Design the hollow journal on which the front half of a robotic mower rolls ±15° against the rear half. Distances run rearward from the rear face of the front module's wall.

The wall is plastic, 5.6 mm thick, with a 36 mm bore that must be sealed. A 3 mm plate backs it inside. Four M5 x 16 screws come through plate and wall on a 54 mm circle at 45°. A nylon patch seals each screw's thread, and an O-ring in the wall's rear face seals round each hole.

Two polymer bushes of 40 mm bore carry the journal. The outer faces of their flanges, 52 mm across, lie at 8 and 72 mm. Behind the second, a 4 mm stop plate is held by six M3 x 12 screws on a 35 mm circle; leave 0.2 mm of end play. Between the bushes a 39.4 x 2.5 mm O-ring, in a 44 mm bore, seals on the journal.

Two cables, 6.5 and 4 mm thick, pass through the middle and twist with the joint. Bending at the wall reaches 81 N m, and the stop plate brings 20 N m of torque. It is wet in service. One per mower, 3,000 a year.

The journal runs in polymer bushes in the wet, so it is 303 stainless, turned from bar and blackened. It needs no plating that could wear through.

A 68 mm collar, 8 mm thick, bolts to the wall and is also the thrust face for the first bush. The M5 screws engage 7.4 mm of it. Their 5 mm holes reach 1.5 mm in under the bush's flange, and sharp mouths there would scrape it when the joint rolls, so they are countersunk to 5.5 mm on that face. Journal and bore are cut in one chucking.

The journal is 39.92 mm across, which squeezes the O-ring between the bushes from 2.5 to 2.04 mm; the chamfer on its end starts at 38.8 mm and leads it in. The 30 mm bore leaves a 5 mm wall, just enough for six M3 threads in its end, and gives the cables room to twist. At the wall the bending stress is 81,000/4,295 = 19 N/mm², and it is only a little higher at the first bush. Torque at the stop loads each M3 with 20/(0.0175 x 6) = 190 N.

The rear end stands at 72.2 mm, which gives the 0.2 mm of play. In front of the collar a 35.8 mm spigot, 5 mm long, centres the tube in the wall, and its groove holds a 1.5 mm O-ring.

The part in FreeCAD (millimetres):

```python
"""Neck tube. It lies along z, which points rearward; the rear face of the front module's wall is at z = -91."""

import math
import FreeCAD as App
import Part
from FreeCAD import Vector


def circle_of(count, radius, start=45):
    turns = [math.radians(start + 360 * k / count) for k in range(count)]
    return [(radius * math.cos(t), radius * math.sin(t)) for t in turns]


PITCH, TAP_DRILL = {3: 0.5, 4: 0.7, 5: 0.8, 6: 1}, {3: 2.5, 4: 3.3, 5: 4.2}
THREAD_L = 10
COLLAR_D = 68
CHASSIS_TAIL, COLLAR_T = -91, 8
NECK_END = -18.8
COLLAR_SCREWS = circle_of(4, 27)
END_SCREWS = circle_of(6, 17.5, 0)
NECK_TURNED = ((15, NECK_END), (19.4, NECK_END), (19.96, NECK_END - 1), (19.96, CHASSIS_TAIL + COLLAR_T), (COLLAR_D / 2, CHASSIS_TAIL + COLLAR_T), (COLLAR_D / 2, CHASSIS_TAIL),
               (17.9, CHASSIS_TAIL), (17.9, CHASSIS_TAIL - 1.3), (16.85, CHASSIS_TAIL - 1.3), (16.85, CHASSIS_TAIL - 3.3), (17.9, CHASSIS_TAIL - 3.3), (17.9, CHASSIS_TAIL - 4.5),
               (17.4, CHASSIS_TAIL - 5), (15, CHASSIS_TAIL - 5))


def section(points):
    """The face of a round piece's half section (radius, z), to revolve about z."""
    corners = [Vector(r, 0, z) for r, z in points]
    return Part.Face(Part.makePolygon(corners + corners[:1]))


def turned(points):
    return section(points).revolve(Vector(0, 0, 0), Vector(0, 0, 1), 360)


def peg(x, y, *levels):
    """A round boss or hole along z through levels (z, diameter)."""
    piece = turned([(0, levels[0][0]), *((d / 2, z) for z, d in levels), (0, levels[-1][0])])
    return piece.translated(Vector(x, y, 0))


def blind_thread(x, y, mouth, end, size):
    """A tapped hole along z; the drill runs two pitches past the thread's end."""
    floor = end + math.copysign(2 * PITCH[size], end - mouth)
    return peg(x, y, (mouth, size), (end, size), (end, TAP_DRILL[size]), (floor, TAP_DRILL[size]))


def make_neck_tube():
    thrust = CHASSIS_TAIL + COLLAR_T  # the face on which the first bush slides
    tube = turned(NECK_TURNED)
    for x, y in COLLAR_SCREWS:
        tube = tube.cut(Part.makeCylinder(5 / 2, COLLAR_T, Vector(x, y, CHASSIS_TAIL)))
    for x, y in END_SCREWS:
        tube = tube.cut(blind_thread(x, y, NECK_END, NECK_END - THREAD_L, 3))
    for x, y in COLLAR_SCREWS:
        tube = tube.cut(peg(x, y, (thrust - 0.5, 4.5), (thrust + 0.5, 6.5)))  # countersinks, 5.5 across at the face, spare the bush's flange
    return tube


result = make_neck_tube()
Part.show(result)
```
